Hinged cover of a chip test socket; it carries a sprung pressure pad and a latch. Datum: lid underside and chip axis, lid shut, hinge toward −y; mm.
- Hinge: 1.5 pin at y −11.3, z −2.1, turning freely between ears 14.7 apart. Open at 104°, the arms rest on a land sloping 12°.
- Opening spring: 6 long on the pin; its leg enters at x −3, pushing up at z 1.8.
- Pad: 19.8 × 11.8 × 1.2, lifts 1.1; ears at x ±7 reach z 5.7. Its fixed pin, 1.5 × 20, lies at y 0, z 3.7.
- Four pad springs: 3.0 outside, 6.6 square pitch, z 1.2 to 7.5.
- Latch: fixed 1.5 pin at y 9.7, z 4; tail 15.8 wide; lugs reach 2.2 behind the pin. It leans 3° at rest and swings 11°.
- Two latch springs: 2.0 outside, x ±2.5, z 7.3, rear ends at y 7.15.
- Fixed pins: 1.61 knurl, 2 long, right end.
- Hand load 20 N; 155 °C; 20,000 a year.

The lid is a deep frame moulded in PEI, rigid in the oven and light. It is 9.5 mm high, which leaves a 2 mm roof over the pad springs.

From below, a 20.2 × 12.2 mm recess takes the pad. It is 2.3 mm deep, so its ceiling stops the pad after 1.1 mm of lift. A narrower room above holds ears and springs, and 2.5 mm spigots on the roof keep the springs upright.

The front is open between two cheeks for the latch. The wall behind stops its thumb tail, a step under the cheeks stops its hooks, and pockets in the wall seat its springs.

Two arms, each 3.5 mm wide, end in knuckles with free 1.7 mm holes. The gap between them leaves room for the opening spring, and their backs lean 2 degrees to lie flat on the land.

Fixed pins get 1.48 mm holes on the left and 1.53 mm on the right, where the knurl bites. Slides form the cross holes, spring pockets and leg hole.

The model, in CadQuery:

```python
"""Lid."""

from math import asin, atan2, cos, degrees, radians, sin, sqrt, tan
import cadquery as cq

WIDTH, DRAFT = 23, 0.6
PLAY = 0.2
PIN_TIGHT = 1.48
PIN_FREE = 1.7
KNURL_HOLE = 1.53
BASE_H = 10.5
WELL_LONG = (14.7, 19)
HINGE_Y, HINGE_Z, END_PLAY = -11.3, 8.7, 0.15
LID_GAP, LID_H, LID_FRONT, LID_REAR = 0.3, 9.5, 11.1, -7.8
LID_CHAMFER, LID_FILLET = 1.3, 0.4
LID_Z = BASE_H + LID_GAP
AXIS_Z = HINGE_Z - LID_Z
KNUCKLE_R, KNUCKLE_X, KNUCKLE_W, THRUST_D = 1.9, 5.2, 3.5, 3.4
ARM_H, ARM_R, ARM_LEAN, NECK_R = 5.5, 3.5, 2, 2
CHEEK_X, CHEEK_Z = 8.1, 1.75
LUG_SLOT_W, LUG_SLOT_Y = 3, 7.2
LATCH_Y, LATCH_Z = 9.7, 4
PAD_PIN_Z, ACCESS_D = 3.7, 2.1
ROOM_W, ROOF_Z, ROOF_R = 16, 7.5, 0.8
LEG_HOLE, LEG_HOLE_Z = (0.8, 1.2), 1.2
PAD, PAD_T = (19.8, 11.8), 1.2
PAD_LIFT = 1.1
LATCH_BACK = 0.3
LATCH_REST = 3
STEP_Y = LATCH_Y + LATCH_BACK - LATCH_Z * tan(radians(LATCH_REST))
END_WALL_Y = 8.7
PAD_SPRING_PITCH = 6.6
ROOF_SPIGOT_H = 2.5
LATCH_SPRING_PITCH, LATCH_SPRING_Y, LATCH_SPRING_Z = 5, 7.15, 3.3
PAD_SPRING = dict(wire=0.3, outer=3, active_coils=6, free_length=9, fitted_length=ROOF_Z - PAD_T)
LATCH_SPRING = dict(wire=0.2, outer=2, active_coils=5, free_length=4.6, fitted_length=3)
COIL_X = -3


def spigot_r(spring):
    return (spring["outer"] - PLAY) / 2 - spring["wire"]


def pin_seat(y, z):
    seat = cq.Workplane("YZ", origin=(0, y, z))
    tight = seat.circle(PIN_TIGHT / 2).extrude(-WIDTH)
    knurl = cq.Workplane("YZ", origin=(0, y, z)).circle(KNURL_HOLE / 2).extrude(WIDTH)
    return tight.union(knurl)


def countersink(side):
    """At the right (1) or left (-1) mouth of the pad pin's hole."""
    return cq.Solid.makeCone(
        ACCESS_D / 2, 0, ACCESS_D / 2, cq.Vector(side * WIDTH / 2, 0, PAD_PIN_Z), cq.Vector(-side, 0, 0)
    )


def from_axis(r, angle):
    """Point (y, z) at a distance and an angle from the hinge axis."""
    return (HINGE_Y + r * cos(radians(angle)), AXIS_Z + r * sin(radians(angle)))


heel = from_axis(KNUCKLE_R, 180 - ARM_LEAN)
elbow = (heel[0] + (ARM_H - heel[1]) * tan(radians(ARM_LEAN)), ARM_H)
neck_slope = degrees(atan2(-AXIS_Z, LID_REAR - HINGE_Y))
neck_turn = degrees(asin(NECK_R / (KNUCKLE_R + NECK_R)))
neck_reach = sqrt((KNUCKLE_R + NECK_R) ** 2 - NECK_R**2)

# Hinge arms and knuckles
arms = (
    cq.Workplane("YZ", origin=(-WIDTH / 2, 0, 0))
    .moveTo(*heel)
    .threePointArc(from_axis(KNUCKLE_R, 270), from_axis(KNUCKLE_R, neck_slope - neck_turn))
    .tangentArcPoint(from_axis(neck_reach, neck_slope), relative=False)
    .lineTo(LID_REAR, 0)
    .lineTo(LID_REAR + PLAY, ARM_H)
    .lineTo(*elbow)
    .close()
    .extrude(WIDTH)
    .edges(cq.selectors.NearestToPointSelector((0, *elbow)))
    .fillet(ARM_R)
)
knuckles = (
    cq.Workplane("XY", origin=(0, 0, AXIS_Z))
    .rarray(2 * KNUCKLE_X, 1, 2, 1)
    .rect(KNUCKLE_W, 2 * WIDTH)
    .extrude(LID_H, taper=DRAFT)
)
knuckles = knuckles.union(knuckles.mirror("XY", (0, 0, AXIS_Z)))
thrust = (
    cq.Workplane("YZ", origin=(KNUCKLE_X, HINGE_Y, AXIS_Z))
    .circle(THRUST_D / 2)
    .extrude(WELL_LONG[0] / 2 - END_PLAY - KNUCKLE_X)
)
arms = arms.intersect(knuckles).union(thrust).union(thrust.mirror("YZ"))

# Body
lid = (
    cq.Workplane("XY")
    .center(0, (LID_FRONT + LID_REAR) / 2)
    .rect(WIDTH, LID_FRONT - LID_REAR)
    .extrude(LID_H, taper=DRAFT)
    .edges(">Z")
    .edges("<Y")
    .chamfer(LID_CHAMFER)
)
lid = lid.edges().filter(lambda e: e.Center().y > 0 and e.Center().z > CHEEK_Z).fillet(LID_FILLET)
lid = lid.union(arms)

# Recess for the pad, and room for its ears and springs
for width, depth in ((PAD[0] + 2 * PLAY, PAD_T + PAD_LIFT), (ROOM_W, ROOF_Z)):
    lid = lid.cut(cq.Workplane("XY").rect(width, PAD[1] + 2 * PLAY).extrude(depth, taper=DRAFT))
lid = lid.edges().filter(lambda e: abs(e.Center().z - ROOF_Z) < 0.01).fillet(ROOF_R)
lid = lid.union(
    cq.Workplane("XY", origin=(0, 0, ROOF_Z))
    .rarray(PAD_SPRING_PITCH, PAD_SPRING_PITCH, 2, 2)
    .circle(spigot_r(PAD_SPRING))
    .extrude(-ROOF_SPIGOT_H, taper=DRAFT)
)

# Latch bay: the end wall stops the thumb tail, the step under the cheeks stops the hooks
lid = lid.cut(
    cq.Workplane("XY", origin=(0, END_WALL_Y + LID_H / 2, LID_H))
    .rect(2 * CHEEK_X, LID_H)
    .extrude(-LID_H, taper=DRAFT)
)
lid = lid.cut(
    cq.Workplane("XY", origin=(0, LUG_SLOT_Y + LID_H / 2, LID_H))
    .rarray(2 * CHEEK_X - LUG_SLOT_W, 1, 2, 1)
    .rect(LUG_SLOT_W, LID_H)
    .extrude(-LID_H, taper=DRAFT)
)
lid = lid.cut(cq.Workplane("XY", origin=(0, STEP_Y + LID_H / 2, 0)).rect(WIDTH, LID_H).extrude(CHEEK_Z))
lid = lid.cut(
    cq.Workplane("XZ", origin=(0, LATCH_SPRING_Y, LATCH_Z + LATCH_SPRING_Z))
    .rarray(LATCH_SPRING_PITCH, 1, 2, 1)
    .circle((LATCH_SPRING["outer"] + PLAY) / 2)
    .extrude(-LID_H)
)

# Holes for the three pins and the torsion spring's leg
lid = lid.cut(cq.Workplane("YZ", origin=(-WIDTH, HINGE_Y, AXIS_Z)).circle(PIN_FREE / 2).extrude(2 * WIDTH))
for tool in (pin_seat(0, PAD_PIN_Z), pin_seat(LATCH_Y, LATCH_Z), countersink(1), countersink(-1)):
    lid = lid.cut(tool)
lid = lid.cut(cq.Workplane("XZ", origin=(COIL_X, 0, LEG_HOLE_Z)).rect(*LEG_HOLE).extrude(-LID_REAR))

result = lid
```
